Two identical upright plates form the frame of a 1/10 racing truck. Datum: x from mid-wheelbase, positive toward the tail, z from the floor, in mm.
- M3 screws: (±35, 53.5), (±65, 114), (±192, 138), (±192, 145), (±19.5, 55.5), (±19.5, 94.5), (±35.5, 95), (−45, 121), (−45, 143), (−3, 149.5), (38.5, 117), (63.8, 122.9)
- M4 shock studs, both ends: (±112.5, 155.5), then three more, each 11 inward and 2 lower
- 8 mm bush seats (±132, 143); 9 mm shaft hole (0, 105)
- Battery, 45 wide and 36 high, crosses the plate and lifts out upwards: underside centred at (50, 124.8), tail side raised 13°
- Motor access: x −41 to 14, z 119 to 146
- Oval grommet, 20 × 10, at (54.5, 104)
- Shock load 188 N, 12.5 mm off the face
- Outdoors; 20 a year

The plate is a flat profile with many holes, so I rout it from 3 mm glass-epoxy laminate. No tooling is needed, and one program serves both plates. The glass blunts steel and its dust harms the lungs, so cutter and reamer are carbide and the dust is drawn off.

The outline follows the pivots, 394 mm long and 114 mm deep. Windows between the holes take out weight, with 1.7 mm corners that a 3 mm cutter can follow. The battery notch is 47 mm wide, 1 mm clear on each side, and open at the top. It cuts the top rail, so I keep a strip about 12 mm deep between it and the grommet's window. Two M3 holes in that strip leave only 2.3 mm to the notch, and elsewhere M3 holes come within 1.8 mm of a window. These are weak spots.

The shock's offset, taken to the middle of the plate, gives 188 × 14 = 2.63 N m of bending at its stud. Of the 20 mm of plate that would share it, the window beside the stud leaves 15.5 mm, so that is 2,632 / 23.3 = 113 MPa. Phenolic laminate breaks at about 100 to 135 MPa, so it would leave no safe margin here. Glass-epoxy breaks at about 340 MPa, three times the stress, so I use that, though each plate then weighs 82 g, about 20 g more than in phenolic. This still needs a landing test. The bush seats are reamed for a press fit.

CAD program (CadQuery, mm):

```python
"""Side plate of glass-epoxy laminate, drawn lying flat: y here is the brief's z, the height from the floor, and the thickness runs along z."""

import cadquery as cq

TYRE_D = 150
AXLE_Z = TYRE_D / 2
PLATE_T, PLATE_Y = 3, 39
PLATE_OUT = PLATE_Y + PLATE_T
PLATE_EDGE = [(37, 48.5), (79, 100), (197, 128), (197, 149), (148, 149), (135, 162.5), (93, 162.5), (72, 153)]
PLATE_WINDOWS = [
    [(3, 59), (27, 59), (9, 81), (3, 81)],
    [(36, 60), (61, 91), (10, 91)],
    [(41, 99), (68, 99), (76, 109), (41, 109)],
    [(90, 112), (135, 122.5), (123, 138), (85, 129)],
    [(140, 123.5), (179, 133), (179, 140), (147, 140)],
    [(118, 144), (123, 144), (129, 154), (118, 154)],
]
MOTOR_WINDOW = [(-41, 119), (20, 119), (14, 146), (-41, 146)]
FRONT_WINDOW = [(-81, 119), (-49, 119), (-49, 146), (-70, 146)]
WINDOW_R, EDGE_R, SLIPPER_HOLE = 1.7, 4, 9
NOSE_SPACERS = [(192, 145), (192, 138)]
SHOCK_HOLES = [(112.5 - 11 * k, 155.5 - 2 * k) for k in range(4)]
M3_CLEAR = 3.4
PIVOT_CLEAR = 3.2
M4_CLOSE = 4.1
PACK_AT = (50, 124.8)
PACK_TILT = 13
PACK_W = 45
PACK_H = 36
PAD_T = 2
TRAY_T = 6
TRAY_SCREW_X = 13
BOX_MODULE = 1
TOP_TEETH = 21
LAY_TEETH = 39
TOP_Z = BOX_MODULE * (TOP_TEETH + LAY_TEETH) / 2
MOTOR_PLATE_SCREWS = [(-45, 46), (-45, 68), (-3, 74.5)]
CASE_SCREW = 19.5
CASE_SCREWS = [(a * CASE_SCREW, b * CASE_SCREW) for a in (-1, 1) for b in (-1, 1)]
GUARD_EARS = [(-35.5, 20), (35.5, 20)]
BALL_L = 7
BALL_OFF = BALL_L / 2
SWAY_AT = (132, 143)
LOWER_FRAME = cq.Vector(35, PLATE_OUT + BALL_OFF, 53.5)
UPPER_FRAME = cq.Vector(65, PLATE_Y - BALL_OFF, 114)
SWAY_HUB_D = 8


def shape(points, radius):
    """A closed outline with rounded corners, as thick as the plate."""
    return cq.Workplane("XY").polyline(points).close().extrude(PLATE_T).edges("|Z").fillet(radius)


PACK = cq.Location((PACK_AT[0], 0, PACK_AT[1]), (0, 1, 0), -PACK_TILT)
on_pack = lambda x, y, z: cq.Vector((PACK * cq.Location((x, y, z))).toTuple()[0])
both_ends = lambda points: [(side * x, z) for side in (1, -1) for x, z in points]
lifted = lambda points: [(x, z + AXLE_Z) for x, z in points]
SPACERS = both_ends([(LOWER_FRAME.x, LOWER_FRAME.z), *NOSE_SPACERS])
TRAY_SCREWS = [(p.x, p.z) for p in (on_pack(side * TRAY_SCREW_X, 0, -PAD_T - TRAY_T / 2) for side in (-1, 1))]
PLATE_HOLES = {
    PIVOT_CLEAR: SPACERS + both_ends([(UPPER_FRAME.x, UPPER_FRAME.z)]),
    M4_CLOSE: both_ends(SHOCK_HOLES),
    M3_CLEAR: TRAY_SCREWS + lifted(CASE_SCREWS + MOTOR_PLATE_SCREWS + GUARD_EARS),
    SWAY_HUB_D: both_ends([SWAY_AT]),
    SLIPPER_HOLE: lifted([(0, TOP_Z)]),
}

notch = [on_pack(side * (PACK_W + 2) / 2, 0, z) for side, z in ((-1, -1), (1, -1), (1, 2 * PACK_H), (-1, 2 * PACK_H))]
plate = shape(PLATE_EDGE + [(-x, z) for x, z in PLATE_EDGE[::-1]], EDGE_R)
for window in [MOTOR_WINDOW, FRONT_WINDOW, *PLATE_WINDOWS, *([(-x, z) for x, z in w[::-1]] for w in PLATE_WINDOWS)]:
    plate = plate.cut(shape(window, WINDOW_R))
plate = plate.cut(shape([(p.x, p.z) for p in notch], WINDOW_R))  # the cradle for the battery
for d, points in PLATE_HOLES.items():
    plate = plate.cut(cq.Workplane("XY").pushPoints(points).circle(d / 2).extrude(PLATE_T))

result = plate
```
